- Lower half of the dry housing in a pool robot. It holds two gearmotors and the circuit board.
- Datum: x from the centre plane, y rearward from mid-wheelbase, z from the pool floor.
- Cover: joint plane z 120.4, over x ±123, y −140 to −32, on a 3 mm cord seal. Its 12 screws are at x 0, ±56 and ±112 on y −148.5 and −23.5, and at x ±131.5 on y −86.
- Two shafts leave sideways at y −115.4, z 91. Each has a 24 x 5 bearing from |x| 125, a 1 mm shim ring, then a 26 x 7 seal. Bearing load 35 N.
- Motor brackets: seats z 62, screws at x ±95, y −86 and −64. The 35.2 mm cans reach in to |x| 28, and the robot gets dropped.
- Board: underside z 58, holes at x ±70, y −101 and −47.
- Desiccant bag: 50 x 30 x 8 mm, on the floor under the board, about x 0, y −74.
- Chassis posts: z 34, at x ±100, y −105 and −48.
- A brush tunnel in front: radius 50 about y −175.5, z 46.5.
- Chlorinated water, 2.5 m deep.
- 20,000 a year.

The box must stay dry at 0.025 MPa and hold two shafts in line. I mould it in PC-ABS with 3.5 mm walls. The floor spans 82 mm between front and rear wall, and its stress is 0.5 x 0.025 x (82/3.5)² = 6.9 MPa.

The lower front wall slopes back and passes the brush tunnel by just over 1 mm. Two ribs on the rim form a groove 4 mm wide and 2.4 mm deep, which squeezes the 3 mm cord by a fifth.

Bosses on both sides take bearing, shim and seal in one line. Slides form these seats small, and they are then bored. The bearing's seat is 23.92 mm, a press fit of 0.08 mm that moulding alone wouldn't hold.

A rib under each motor's tail is cut 0.8 mm clear of the can, so it carries nothing in normal running but catches the motor in a drop. Board, brackets and feet have bosses for thread-forming screws.

The part in CadQuery (millimetres):

```python
"""Unit bottom."""

import math
import cadquery as cq

DRAFT = 1
LEAST_DRAFT = 0.6
WHEELBASE = 300
AXLE_Y = WHEELBASE / 2
AXLE_Z = 71
MODULE = 2
RING_TEETH = 54
PINION_TEETH = 14
DRIVE_ANGLE = 30  # the drive pinion lies behind and above the front axle
DRIVE_OFFSET = MODULE * (RING_TEETH - PINION_TEETH) / 2
DRIVE_Y = -AXLE_Y + DRIVE_OFFSET * math.cos(math.radians(DRIVE_ANGLE))
DRIVE_Z = AXLE_Z + DRIVE_OFFSET * math.sin(math.radians(DRIVE_ANGLE))
BOX_X, BOX_Y, BOX_CORNER, BOX_WALL = 123, (-140, -32), 10, 3.5
BOX_FLOOR_Z, BOX_FOOT_Z, BOX_TOP_Z, BOX_JOINT_Z, BOX_FLANGE = 46, 34, 118, 120.4, 13
BOX_CHIN = [(-121, 30), (-122, 58), (-160, 118)]
BOX_FEET = [(x, y) for x in (100, -100) for y in (-105, -48)]
BOX_SCREWS = [*((x, y) for x in (-112, -56, 0, 56, 112) for y in (BOX_Y[0] - 8.5, BOX_Y[1] + 8.5)), (BOX_X + 8.5, -86), (-BOX_X - 8.5, -86)]
CORD_OFFSET = 0.5
BEARING_X, BEARING_D, BEARING_W = 125, 24, 5  # bearing 6802
BEARING_SEAT_D = BEARING_D - 0.08
SHIM_T = 1
SEAL_D = 26
SEAL_W = 7
SHAFT_WAY_D = 21
MOTOR_X = 105
MOTOR_D = 36
CRADLE_X, CRADLE_T, CRADLE_BORE = 53, 2.6, MOTOR_D + 0.8  # ribs of both halves, just clear of the gearmotors' cans
BRACKET_Z = 62
BRACKET_SCREWS = [(x, y) for x in (95, -95) for y in (-86, -64)]
BOARD_AT = (0, -74)
BOARD_Z = 58
MAIN_BOARD = (150, 64)
MAIN_BOARD_HOLES = [(x, y) for x in (70, -70) for y in (27, -27)]
DESICCANT = (50, 30, 8)


def slope(degrees):
    return math.tan(math.radians(degrees))


def taper(length):
    return length * slope(LEAST_DRAFT)


def rect(u0, u1, v0, v1, r=0):
    """Centre, size and corner radius of a rectangle."""
    return (u0 + u1) / 2, (v0 + v1) / 2, u1 - u0, v1 - v0, r


def block(plan, base, tip, draft=0, by=0):
    """A rectangle, grown all round, from one level to another; it narrows by the draft toward the tip."""
    x, y, width, length, r = plan
    sections = []
    for level, grow in ((base, by), (tip, by - abs(tip - base) * slope(draft))):
        section = cq.Sketch().rect(width + 2 * grow, length + 2 * grow)
        if r:
            section = section.vertices().fillet(r + grow)
        sections.append(section.moved(cq.Location((x, y, level))))
    if not draft:
        return cq.Workplane("XY").placeSketch(sections[0]).extrude(tip - base)
    return cq.Workplane("XY").placeSketch(*sections).loft(ruled=True)


def turned(profile, plane="XZ", origin=(0, 0, 0)):
    """A profile of (radius, level), turned about the plane's y axis."""
    return cq.Workplane(plane, origin=origin).polyline(profile).close().revolve(360, (0, 0, 0), (0, 1, 0))


def bosses(spots, root, tip, screw=3.5):
    """Tubes with the pilot hole and lead-in for a thread-forming screw."""
    pilot, outer, way, grow = round(0.8 * screw, 1) / 2 + 0.05, screw + 0.4, math.copysign(1, root - tip), taper(abs(root - tip))
    tube = turned([(pilot - grow, root), (outer + grow, root), (outer, tip), (pilot + 0.4, tip), (pilot, tip + way * 0.6)]).val()
    return cq.Workplane("XY").pushPoints(spots).eachpoint(lambda loc: tube.moved(loc))


def bores(spots, d, low, high):
    return cq.Workplane("XY").workplane(offset=low).pushPoints(spots).circle(d / 2).extrude(high - low)


BOX_PLAN = rect(-BOX_X, BOX_X, *BOX_Y, BOX_CORNER)
DRIVE_AT = (0, DRIVE_Y, DRIVE_Z)
SHIM_X = BEARING_X + BEARING_W
BOSS_END_X = SHIM_X + SHIM_T + SEAL_W + 0.5


def box_body(inset=0):
    body = block(BOX_PLAN, BOX_TOP_Z + 2 * inset, BOX_FLOOR_Z + inset, LEAST_DRAFT, by=-inset + 2 * inset * slope(LEAST_DRAFT))
    chin = cq.Workplane("YZ").polyline([*BOX_CHIN, (-170, BOX_CHIN[-1][1]), (-170, BOX_CHIN[0][1])]).close()
    if inset:
        chin = chin.offset2D(inset, "intersection")
    return body.cut(chin.extrude(140, both=True))


def band(inner, outer, low, high):
    """A ring round the box's rim, between two offsets."""
    return block(BOX_PLAN, low, high, by=outer).cut(block(BOX_PLAN, low, high, by=inner))


def beside_bearings():
    """The room under the flange at the bearings, with draft for a slide."""
    x, z = BOX_X, BOX_TOP_Z - 3.9
    room = (
        cq.Workplane("XZ", origin=(0, DRIVE_Y, 0))
        .polyline([(x - 2, -20), (x + 60, -20), (x + 60, z + taper(60)), (x - 2, z - taper(2))])
        .close()
        .extrude(17, both=True)
    )
    return room.mirror("YZ", union=True)


def cradles(front, rear, root, tip):
    """A rib at the tail of each gearmotor; it takes the motor's weight off the bracket when the robot is dropped."""
    rib = block(rect(CRADLE_X - CRADLE_T / 2, CRADLE_X + CRADLE_T / 2, front, rear), root, tip, LEAST_DRAFT)
    rib = rib.cut(cq.Workplane("YZ", origin=DRIVE_AT).circle(CRADLE_BORE / 2).extrude(MOTOR_X))
    return rib.intersect(box_body(BOX_WALL - 0.5)).mirror("YZ", union=True)


floor, board = BOX_FLOOR_Z + BOX_WALL, [(BOARD_AT[0] + x, BOARD_AT[1] + y) for x, y in MAIN_BOARD_HOLES]
seats = [(0, BOX_X - 6), (SHAFT_WAY_D / 2, BOX_X - 6), (SHAFT_WAY_D / 2, BEARING_X), (BEARING_SEAT_D / 2, BEARING_X), (BEARING_SEAT_D / 2, SHIM_X - 0.3),
         (BEARING_SEAT_D / 2 + 0.3, SHIM_X), (SEAL_D / 2, SHIM_X), (SEAL_D / 2, BOSS_END_X - 0.5), (SEAL_D / 2 + 0.5, BOSS_END_X), (0, BOSS_END_X)]

# Shell with its flange and the bearing bosses
boss_r, boss_root = (SEAL_D + 6.4) / 2, BOX_X - 2
bearing_boss = turned(
    [(0, boss_root), (boss_r, boss_root), (boss_r - (BOSS_END_X - boss_root) * slope(DRAFT), BOSS_END_X), (0, BOSS_END_X)], "YX", DRIVE_AT
)
flange = block(BOX_PLAN, BOX_TOP_Z - 4, BOX_TOP_Z, DRAFT, by=BOX_FLANGE).cut(beside_bearings())
box = box_body().union(flange).union(bearing_boss).union(bearing_boss.mirror("YZ")).cut(box_body(BOX_WALL))

# Two ribs form the groove of the cord seal
box = box.union(band(-BOX_WALL, CORD_OFFSET - 2, BOX_TOP_Z, BOX_JOINT_Z))
box = box.union(band(CORD_OFFSET + 2, CORD_OFFSET + 3.8, BOX_TOP_Z, BOX_JOINT_Z))

# Screw bosses
box = box.union(bosses(BOX_SCREWS, BOX_TOP_Z - 3, BOX_TOP_Z - 11)).union(bores(BOX_SCREWS, 8.8, BOX_TOP_Z, BOX_JOINT_Z))
box = box.union(bosses(BOX_FEET, BOX_FLOOR_Z + 0.5, BOX_FOOT_Z, 4.2))
box = box.union(bosses(board, floor - 0.5, BOARD_Z, 2.9)).union(bosses(BRACKET_SCREWS, floor - 0.5, BRACKET_Z))

# Motor cradles and the desiccant's pocket
box = box.union(cradles(BOX_Y[0], BOARD_AT[1] - MAIN_BOARD[1] / 2 - 1, floor - 1, DRIVE_Z - 3))
pocket = rect(-DESICCANT[0] / 2, DESICCANT[0] / 2, BOARD_AT[1] - DESICCANT[1] / 2, BOARD_AT[1] + DESICCANT[1] / 2, 2)
box = box.union(block(pocket, floor - 0.5, floor + 5, DRAFT, by=2.4).cut(block(pocket, floor - 0.5, floor + 5, -DRAFT, by=0.2)))

# Screw holes and bearing seats
seat = turned(seats, "YX", DRIVE_AT)
box = box.cut(bores(BOX_SCREWS, 2.8, BOX_TOP_Z - 5, BOX_JOINT_Z + 1)).cut(seat).cut(seat.mirror("YZ"))

result = box
```
